Four cage ribs meet on top of an inspection drone, where the hirer's payload is screwed on. This part holds the payload's thread and ties the rib ends together from below. Heights are from the payload's seat, on the drone's axis.

- Payload: 1 kg, 1/4-20 UNC to ISO 1222, pressing down with up to 14 N in flight. The thread must start within 0.2 mm of the seat.
- Top plate: 2 mm thick, its upper face the seat, with a 9.1 mm hole on the axis.
- Rib ends: 9 mm wide, at 90 degrees to each other, starting 4.7 mm from the axis. Their flat undersides lie 9 mm below the seat and run out to 26 mm radius.
- M2 countersunk screws, 12 mm long, come down through top plate and ribs at 8.5 and 21 mm radius on each rib.
- A sensor dome reaches up to 29 mm below the seat.
- Damp, dusty air; 100 a year.

The 2 mm top plate would give the payload screw only 2 / 1.27 = 1.6 turns, so the thread goes into this part. A 9 mm post rises from a cross-shaped plate, between the rib ends and through the top plate. It stops 0.1 mm below the seat, so the payload clamps on the plate and not on the post. The thread runs through all 11.4 mm.

Tightening the payload pulls the cross up against the ribs' undersides, so the joint closes. The cross has 9 mm arms like the ribs, reaches 26 mm out and is 2.5 mm thick, which gives the eight M2 screws six turns each. Its inner corners have 4 mm radii.

The post's wall outside the thread is only 1.3 mm, so I choose 7075 and anodise it against damp. It is milled from solid, with cross, post and threads in one set-up, which keeps the thread square to the seat.

CAD program (build123d, mm):

```python
"""Crown nut plate. z = 0 is the cross's underside, 11.5 mm below the payload's seat; z points up."""

import math
from typing import NamedTuple
from build123d import *

TRIPOD = 6.35  # 1/4-20 UNC
PITCH = {2: 0.4, 2.5: 0.45, 3: 0.5, TRIPOD: 1.27}  # coarse
Z = (0, 0, 1)
HANGING = (Align.CENTER, Align.CENTER, Align.MAX)


class Bore(NamedTuple):
    """A hole: its mouth, the way out of it, diameter and depth. kind: plain, reamed, tapped (through) or blind (tapped). sink: a countersink's diameter."""

    at: tuple
    out: tuple
    d: float
    depth: float
    kind: str = "plain"
    sink: float = 0


def polar(r, angle, z=0):
    return r * math.cos(math.radians(angle)), r * math.sin(math.radians(angle)), z


def facing(at, out):
    return Location(Plane(origin=at, z_dir=out))


def core_of(hole):
    """Diameter and depth of a blind thread's tap drill."""
    return round((hole.d - PITCH[hole.d]) * 20) / 20, hole.depth + 3 * PITCH[hole.d]


def drill(*holes):
    for hole in holes:
        with Locations(facing(hole.at, hole.out)):
            Cylinder(hole.d / 2, hole.depth, align=HANGING, mode=Mode.SUBTRACT)
            if hole.kind == "blind":
                d, depth = core_of(hole)
                Cylinder(d / 2, depth, align=HANGING, mode=Mode.SUBTRACT)
            if hole.sink:
                Cone(hole.d / 2, hole.sink / 2, (hole.sink - hole.d) / 2, align=HANGING, mode=Mode.SUBTRACT)


def boss(at, out, d, height, mode=Mode.ADD):
    """A cylinder that ends in a face at this point."""
    with Locations(facing(at, out)):
        Cylinder(d / 2, height, align=HANGING, mode=mode)


RIB_T = 9
CROWN_H, CROWN_T, CROWN_NUT_T, CROWN_R, CROWN_SCREWS, CROWN_POST = 11, 2, 2.5, 26, (8.5, 21), 9
CROWN_BETWEEN = CROWN_H - 2 * CROWN_T
CROWN_HOLES = [polar(r, a)[:2] for a in (0, 90, 180, 270) for r in CROWN_SCREWS]
CROWN_NUT_HOLES = [Bore((*at, CROWN_NUT_T), Z, 2, CROWN_NUT_T, "tapped") for at in CROWN_HOLES]
CROWN_POST_TOP = CROWN_NUT_T + CROWN_BETWEEN + CROWN_T - 0.1  # the post comes through the plate to the seat
PAYLOAD_THREAD = Bore((0, 0, CROWN_POST_TOP), Z, TRIPOD, CROWN_POST_TOP, "tapped")


def crown_cross():
    with BuildSketch() as cross:
        RectangleRounded(2 * CROWN_R, RIB_T, 2)
        RectangleRounded(RIB_T, 2 * CROWN_R, 2)
        fillet(cross.vertices().sort_by_distance((0, 0, 0))[:4], 4)
    return cross.sketch


with BuildPart() as plate:
    extrude(crown_cross(), CROWN_NUT_T)
    boss(PAYLOAD_THREAD.at, Z, CROWN_POST, CROWN_POST_TOP)
    drill(*CROWN_NUT_HOLES, PAYLOAD_THREAD)

result = plate.part
```
